The hose of a pool cleaner pushes on to this part, which must turn freely so that the hose never winds up. Heights are above the wheel axis.

- Hose cuff: 38 mm, push-on, held by friction.
- Below: a plastic thrust washer with its top at 55.5 mm, bore 33, outside 42.5.
- Above: a fixed plate with its underside at 58.8 mm. It must keep the part in. Its collar, bored 39.2 mm, guides the part up to 69.4 mm.
- The lid's recess has its floor at 72 mm, and the cuff needs at least 30 mm of grip above that.
- The hose pulls sideways with up to 40 N, near the top.
- Gravel and leaves pass through. Chlorinated water and sun; no grease.
- 30,000 a year.

A tube with a flange at its foot is all it takes. The flange is 44 mm across and 2.8 thick. It lies on the washer with 0.5 mm of play under the plate, so it turns freely and cannot pull out.

The outside tapers from 38.7 mm at the flange to 37.6 at the top, at 107 mm. The cuff starts easily and tightens as it goes down, and it has 35 mm to grip. The same taper is the mould's draft. The bore runs from 34 to 33 mm without a step, so leaves have nothing to catch on.

Sideways, 40 N acts about 33 mm above the collar: 1.3 N m on a 2.3 mm wall, or 0.6 MPa. Strength is no issue. Sliding is, so I choose acetal, which turns against the washer and the collar without grease. It must be the copolymer, which stands chlorine better than the homopolymer, in a black UV-stabilised grade, since plain acetal chalks and cracks in the sun. Both top edges are rounded, for the cuff and the flow.

CAD program (CadQuery, mm):

```python
"""Spigot."""

import math
import cadquery as cq

DRAFT = 0.6
NECK_Z = 54
WASHER_T = 1.5
FLANGE_R = 22
FLANGE_T = 2.8
SPIGOT_D, SPIGOT_TOP, SPIGOT_LIP_R = 38, 107, 0.6  # takes a 38 mm (1.5 inch) push-on pool hose cuff


def tan(angle):
    return math.tan(math.radians(angle))


def make_spigot():
    foot = NECK_Z + WASHER_T
    lean = (SPIGOT_TOP - foot) * tan(DRAFT)
    top_r = SPIGOT_D / 2 - 0.2
    side = [
        (top_r + lean - 2.3, foot), (FLANGE_R, foot), (FLANGE_R - 0.1, foot + FLANGE_T), (top_r + lean, foot + FLANGE_T),
        (top_r, SPIGOT_TOP), (top_r - 2.3, SPIGOT_TOP),
    ]
    return (
        cq.Workplane("XZ")
        .polyline(side).close()
        .revolve(360, (0, 0), (0, 1))
        .faces(">Z").edges(cq.selectors.RadiusNthSelector(-1)).fillet(0.8)
        .faces(">Z").edges(cq.selectors.RadiusNthSelector(0)).fillet(SPIGOT_LIP_R)
    )


result = make_spigot()
```
